- The lowest step of a leaning ladder, stepped on with wet and muddy shoes.
- It spans 292 mm between two nylon brackets and butts against both.
- Each bracket has a plug that reaches 62 mm into the rung. Over its crush ribs it measures 27.55 mm high and 45.45 mm front to back, square to its faces. Its top and bottom are level; its front and rear lean 15° from upright, the top to the rear.
- A 3.3 mm pilot hole enters each plug from behind, 34 mm from the bracket's face and 11.3 mm below the plug's top, measured along the leaning face.
- Load: 1,500 N anywhere along it.
- 10,000 a year.

The section is the same from end to end, so this is an extrusion in 6063-T6, sawn to 292 mm, drilled and anodised.

The hollow follows the plugs: 27.6 mm high and 45.5 mm across. That keeps the tread level while the faces lean with the ladder. Outside, the rung is 31 mm high and 50 mm deep.

With 1,500 N in the middle, the moment is 1,500 × 292 / 4 = 110 N·m. On about 2,370 mm³ that is 46 MPa. Because the section leans, the load also bends it sideways, which adds 9 MPa at the lower rear edge. That makes 55 MPa, against 170 MPa proof, so 1.4 mm walls are enough.

The tread is 2 mm thick, because seven grip grooves take 0.6 mm of it. They come from the die and cost no extra work. The outer edges are rounded 1.2 mm. A 4.5 mm hole near each end of the rear wall lets a screw pull the rung onto its plug, out of the climber's sight.

The part in CadQuery (millimetres):

```python
"""Rung 1. The origin is midway between the brackets, on the line between the stiles' axes, level with the brackets' tops: 0.7 mm above the tread. Y points to the rear."""

from math import cos, radians, sin, tan
import cadquery as cq

TILT = 15  # the stiles' lean from upright; the treads are level
SIN, COS, TAN = sin(radians(TILT)), cos(radians(TILT)), tan(radians(TILT))
STILE_X = 194
STACK = 33.5
TUBE_W = 70
RUNG_H, RUNG_R = 31, 1.2
TREAD, RUNG_WALL, TREAD_WALL = 50, 1.4, 2
GROOVE_PITCH, GROOVE_R, GROOVE_DEPTH = 6, 1.2, 0.6
SCREW_HOLE = 4.5
SCREW_X = 34
SCREW_Z = -8
NECK = 13
BRACKET_H = STACK * COS
REVEAL = (BRACKET_H - RUNG_H) / 2
RUNG_Y = TREAD / 2 * COS  # a rung's faces from the stile's axis
UNDERSIDE = -REVEAL - RUNG_H
CEILING, FLOOR = -REVEAL - TREAD_WALL, UNDERSIDE + RUNG_WALL


def box(y, low, high):
    """Across a rung: the tread is level, and the faces run along the stile."""
    return [(low * TAN - y, low), (low * TAN + y, low), (high * TAN + y, high), (high * TAN - y, high)]


half = STILE_X - TUBE_W / 2 - NECK

body = (
    cq.Workplane("YZ")
    .polyline(box(TREAD / 2, UNDERSIDE, -REVEAL))
    .close()
    .extrude(half, both=True)
    .edges("|X")
    .fillet(RUNG_R)
)

grooves = (
    cq.Workplane("YZ", origin=(0, 0, GROOVE_R - GROOVE_DEPTH - REVEAL))
    .rarray(GROOVE_PITCH, 1, TREAD // GROOVE_PITCH - 1, 1)
    .circle(GROOVE_R)
    .extrude(half, both=True)
)

hollow = (
    cq.Workplane("YZ")
    .polyline(box(TREAD / 2 - RUNG_WALL / COS, FLOOR, CEILING))
    .close()
    .extrude(half, both=True)
)

# Screw holes in a rung's rear wall
rear = cq.Plane(origin=(0, RUNG_Y * COS, -RUNG_Y * SIN), xDir=(1, 0, 0), normal=(0, -COS, SIN))
screw_holes = (
    cq.Workplane(rear)
    .pushPoints([(side * (half - SCREW_X), SCREW_Z) for side in (-1, 1)])
    .circle(SCREW_HOLE / 2)
    .extrude(3, both=True)
)

result = body.cut(grooves).cut(hollow).cut(screw_holes)
```
